We need the plate that closes the back of a robot joint's motor, carries the rear rotor bearing and holds the brake. Heights are from the motor casing's end face, positive away from the motor.

- Casing: bore 75.91 mm, outside 92, three M3 threads on an 84 mm circle. Spacers with 12 mm M3 studs screw into them through your plate and need 5 mm of thread there.
- Motor winding: ends at -3.
- Bearing 25 x 37 x 7: from -2 to +5, within 0.03 of the casing's axis. Its outer ring must slide. A wave spring, 32.5 inside and 36 outside, pushes it toward the motor from a space of 0.5 mm.
- Brake: seated at +7, with three M3 screws on a 58 mm circle, midway between the spacers, reaching 7.2 mm in. It holds 2 N m.
- Wires pass outside 95 mm diameter.

150 a year, indoors, inside a sealed housing.

Everything here is round and must share one axis, so I turn it from 6061-T6 bar and drill the six holes afterwards.

A 75.89 mm spigot, 2 mm long, centres the plate in the casing and stops 1 mm short of the winding. Beyond it a 92 mm flange, 7 mm thick, matches the casing's outside. The 12 mm studs pass through it and keep their 5 mm of thread.

The bearing pocket is 37.01 mm, a sliding fit, and 7.5 mm deep: 7 for the bearing and 0.5 for the spring. It is bored from the spigot's side, so both can be cut in one chucking and stay true. A 1.5 mm lip with a 33 mm bore backs the spring and clears the 25 mm shaft.

The brake's threads go right through the 9 mm that stands there, so 7.2 mm of screw never bottoms. Its 2 N m is only 2 / 0.029 / 3 = 23 N per screw.

CAD program (FreeCAD, mm):

```python
"""Large rear plate. The motor casing's end face lies at z = 95, and z rises away from the motor."""

import math
import FreeCAD as App
import Part
from FreeCAD import Vector

CLEAR = {2.5: 2.9, 3: 3.4, 4: 4.5, 5: 5.5, 6: 6.6, 8: 9, 10: 11}
LOCATE = 0.02
cross_z, cross_w = 8, 14
cup_len = 30
casing_d = 92
seal_w = 4
ball_d, ball_w = 37, 7
stator_d, shrink = 76, 0.09
stack, winding = 18, 4
brake_pcd, brake_m = 58, 3
pillar_pcd = 84
WAVE_SPRING = 0.5
PILLAR_ANGLES = (90, 210, 330)
BRAKE_ANGLES = (30, 150, 270)

stator_seat = stator_d - shrink  # the stator is shrunk in at 150 C, and is still tight at 80 C
rear_seat = ball_d + LOCATE / 2  # the rear ring slides under its wave spring
gear_z = cross_z + cross_w
wall_z = gear_z + cup_len
seal_z = wall_z + 1
rib_z = seal_z + seal_w
front_z = rib_z + 1
motor_z = front_z + ball_w
stack_z = motor_z + 1 + winding
rear_z = stack_z + stack + winding + 1
casing_end = rear_z + 2
brake_z = rear_z + ball_w + 2


def half_section(steps):
    """The face of a round piece through (diameter, z), or (diameter, z, chamfer)."""
    points, corners = [Vector(s[0] / 2, 0, s[1]) for s in steps], []
    for k, (step, point) in enumerate(zip(steps, points)):
        beside = (points[k - 1], points[(k + 1) % len(points)])
        corners += [point + (other - point).normalize() * step[2] for other in beside] if len(step) == 3 else [point]
    return Part.Face(Part.makePolygon(corners + [corners[0]]))


def circle_of(angles, pcd, z):
    """Places on a pitch circle, at the given angles."""
    return [Vector(*polar(pcd / 2, a, z)) for a in angles]


def polar(r, angle, *z):
    return (r * math.cos(math.radians(angle)), r * math.sin(math.radians(angle)), *z)


def holes(places, d, depth):
    return [Part.makeCylinder(d / 2, depth, p, Vector(0, 0, -1)) for p in places]


pilot, floor = stator_seat - LOCATE, rear_z + ball_w + WAVE_SPRING
section = half_section([(rear_seat, rear_z, 0.3), (pilot, rear_z, 0.3), (pilot, casing_end), (casing_d, casing_end), (casing_d, brake_z, 0.3),
                        (ball_d - 4, brake_z), (ball_d - 4, floor), (rear_seat, floor)])
plate = section.revolve(Vector(0, 0, 0), Vector(0, 0, 1), 360)
plate = plate.cut(holes(circle_of(PILLAR_ANGLES, pillar_pcd, brake_z), CLEAR[3], brake_z - casing_end))
plate = plate.cut(holes(circle_of(BRAKE_ANGLES, brake_pcd, brake_z), brake_m, brake_z - rear_z))

result = plate.removeSplitter()
Part.show(result)
```
